Please design the body that holds one wheel drive of a small floor robot and fixes it to the chassis. Measure from the motor's face, along the axle.

- Motor: 40 mm square flange, four M4 screws on a 46 circle.
- Ring gear, 38.08 outside, pressed in from 3.5 to 12. A centring ring of 37.96 and a thin disc fill the space before it.
- Planet carrier, 31 across, turning from 12.5 to 18.5.
- Two sealed 6001-2RS bearings (28 x 8), at 19 to 27 and 34 to 42. The outer one locates the shaft.
- Wheel hub, turning from 45 outward.
- Chassis seat, flat, 22 below the axle: four M5 threads 28 to each side, at 8 and 34, and two 4.02 holes 28 to each side, at 21, for locating pins that the body carries: one round, one diamond, each with a 4 mm shank to press in.

The wheel's centre is at 58 and carries up to 150 N; peak torque is 3.6 N m. Expect paper dust. We need 4,000 a year.

Gears, bearings and motor must share one axis, so one piece holds them all. 4,000 a year pay for an extrusion die in 6061. The section is a block 44 wide with a foot 68 x 8, sawn to 42, which leaves 3 mm to the hub.

The bore steps down from the motor's side: 38 for ring gear and centring ring, 33 round the carrier, 28 for the bearings. One set-up therefore cuts every seat. The wall beside the ring gear is 3 mm.

The outer bearing is pressed into 27.98 against a circlip. The inner one slides in 28.02, so the two do not fight over the shaft's length. At 150 N the outer bearing sees 150 x 35/15 = 350 N.

The motor's M4 threads are 9 deep, with 2 mm of metal between them and the ring's seat. The foot has four 5.5 holes and two reamed to 3.98, which grip the pins.

The part in OpenSCAD (millimetres):

```openscad
// Drive housing. Bracket, gear case and bearing housing in one

$fn = 96;

SHELL_Z = 10;
WALL = 3;
WHEEL_D = 80;
AXLE_Z = WHEEL_D / 2;
BASE_Z = SHELL_Z + WALL;
BASE_T = 3;
DECK_Z = BASE_Z + BASE_T;
SHEET = 2;
BEAM_Z = DECK_Z + SHEET;
MOTOR_PCD = 46;
MOTOR_THREAD = 9;
HOUSING_L = 42;
HOUSING_W = 44;
HOUSING_FOOT = 68;
HOUSING_FOOT_T = 8;
HOUSING_SCREW_X = 28;
HOUSING_SCREW_PITCH = 26;
DOWEL_D = 4;
CENTRING_L = 3;
THRUST_T = 0.5;
RING_Z = CENTRING_L + THRUST_T;
RING_D = 38;
RING_W = 8.5;
RING_END = RING_Z + RING_W;
CARRIER_D = 31;
BEARING_D = 28;  // 6001
BEARING_W = 8;
// N7 holds the outer bearing, which locates the shaft; the inner one slides in G7
BEARING_SEAT = 27.98;
FLOATING_SEAT = 28.02;
SPACER_L = 7;
BEARING_Z = [HOUSING_L - 2 * BEARING_W - SPACER_L, HOUSING_L - BEARING_W];
BORE_CLIP_D = 29.4;
BORE_CLIP_SLOT = 1.3;
BORE_CLIP_Z = [BEARING_Z[0] + BEARING_W + 0.2, BEARING_Z[1] - BORE_CLIP_SLOT];
LEAD_IN = 0.5;
SLIP = 0.02;
CLEAR_M5 = 5.5;  // ISO 273 medium
PITCH_M4 = 0.7;
SIDES = [1, -1];
TOP_R = 4;
FOOT_R = 1.5;
eps = 0.01;

// The extrusion, about the axle.
module housing_section() {
    floor_y = BEAM_Z - AXLE_Z;
    offset(r = -FOOT_R) offset(delta = FOOT_R) {
        hull() {
            translate([-HOUSING_W / 2, floor_y])
                square([HOUSING_W, HOUSING_FOOT_T]);
            for (s = SIDES)
                translate([s * (HOUSING_W / 2 - TOP_R), HOUSING_W / 2 - TOP_R])
                    circle(TOP_R);
        }
        hull() {
            translate([-HOUSING_FOOT / 2, floor_y])
                square([HOUSING_FOOT, HOUSING_FOOT_T / 2]);
            for (s = SIDES)
                translate([s * (HOUSING_FOOT / 2 - FOOT_R), floor_y + HOUSING_FOOT_T - FOOT_R])
                    circle(FOOT_R);
        }
    }
}

// A blind hole toward +Z: the thread, and three pitches of core hole past it.
module tapped_hole(d, pitch, depth) {
    core = (d - pitch) / 2;
    end = depth + 3 * pitch;
    rotate_extrude()
        polygon([[0, -eps], [d / 2, -eps], [d / 2, depth], [core, depth],
                 [core, end], [0, end + core * tan(20)]]);
}

module bore() {
    rotate_extrude()
        polygon([
            [0, -eps],
            [RING_D / 2 + LEAD_IN, -eps],
            [RING_D / 2 + LEAD_IN, 0],
            [RING_D / 2, LEAD_IN],
            [RING_D / 2, RING_END],
            [CARRIER_D / 2 + 1, RING_END],
            [CARRIER_D / 2 + 1, BEARING_Z[0]],
            [BEARING_D / 2 + LEAD_IN, BEARING_Z[0]],
            [FLOATING_SEAT / 2, BEARING_Z[0] + LEAD_IN],
            [FLOATING_SEAT / 2, BORE_CLIP_Z[0] + 1],
            [BEARING_SEAT / 2, BORE_CLIP_Z[0] + 1],
            [BEARING_SEAT / 2, HOUSING_L - LEAD_IN],
            [BEARING_D / 2 + LEAD_IN, HOUSING_L],
            [BEARING_D / 2 + LEAD_IN, HOUSING_L + eps],
            [0, HOUSING_L + eps]
        ]);
}

module housing() {
    difference() {
        linear_extrude(HOUSING_L) housing_section();
        bore();
        for (z = BORE_CLIP_Z)
            translate([0, 0, z]) cylinder(d = BORE_CLIP_D, h = BORE_CLIP_SLOT);
        for (k = [0:3])
            rotate(45 + 90 * k) translate([MOTOR_PCD / 2, 0, 0])
                tapped_hole(4, PITCH_M4, MOTOR_THREAD);
        for (i = SIDES) {
            for (j = SIDES)
                translate([i * HOUSING_SCREW_X, 0, HOUSING_L / 2 + j * HOUSING_SCREW_PITCH / 2])
                    rotate([90, 0, 0]) cylinder(d = CLEAR_M5, h = AXLE_Z);
            translate([i * HOUSING_SCREW_X, 0, HOUSING_L / 2])
                rotate([90, 0, 0]) cylinder(d = DOWEL_D - SLIP, h = AXLE_Z);
        }
    }
}

housing();
```
